A nylon finger segment is turned by a square steel pin that would crush the nylon. Two arms per finger, one in each cheek, carry the torque from pin to nylon.

Interfaces, from the pin's axis:
- Pin: 4.5 mm square, corners 0.4 mm. It must slide through by hand when a finger is changed.
- Thickness: from the axle's end face to the cheek's outer side is 2.4 mm, of which the outer 0.7 mm must stay nylon.
- Cheek: round below the axis, 7.2 mm in radius; above it, solid nylon up to 16 mm. The segment's pocket will be made to suit the arm.

Load: the joint's clutch slips at 4 N m, so 2 N m for each arm, in both directions. Sweat and damp reach it. Four fingers to a hand make 1,200 arms a year.

The pin's edges decide the material. Each half flat bears over about 1.85 mm, most at its end; with 1.5 mm of thickness, 2 N m gives a peak near 290 MPa. That would dent annealed stainless steel, but hard 301 spring strip carries it with ease and doesn't rust. The 1.5 mm strip fits the room and leaves some for glue.

Next comes the nylon. The arm is 10 mm wide and reaches 15 mm up from the axis, 20 mm in all. Bonded over that face, the torque shears the glue with less than 4 MPa. The lower corners are rounded to 4.5 mm, to stay well inside the round cheek, the upper ones to 1.5 mm.

It is a flat outline, so it is laser-cut without a tool. A laser doesn't leave a square hole true enough for a sliding pin. Nor can it be broached: the hard strip has about 40 HRC, hardens further under the teeth and would ruin the broach. I cut a pilot and wire-erode it to 4.52 mm, a stack of arms at a time.

The model, in CadQuery:

```python
"""Drive arm."""

import cadquery as cq

AXLE_HALF = 6.5
SQUARE_HOLE = 4.52
SQUARE_CORNER = 0.4
SQUARE_HALF = 8
ARM_T = SQUARE_HALF - AXLE_HALF
ARM_W = 10
ARM_L = 15

square_hole = (
    cq.Workplane("XY")
    .rect(SQUARE_HOLE, SQUARE_HOLE)
    .extrude(ARM_T)
    .edges("|Z")
    .fillet(SQUARE_CORNER)
)

result = (
    cq.Workplane("XY")
    .moveTo(-ARM_W / 2, -ARM_W / 2)
    .lineTo(ARM_W / 2, -ARM_W / 2)
    .lineTo(ARM_W / 2, ARM_L)
    .lineTo(-ARM_W / 2, ARM_L)
    .close()
    .extrude(ARM_T)
    .edges("|Z and <Y")
    .fillet(4.5)
    .edges("|Z and >Y")
    .fillet(1.5)
    .cut(square_hole)
)
```
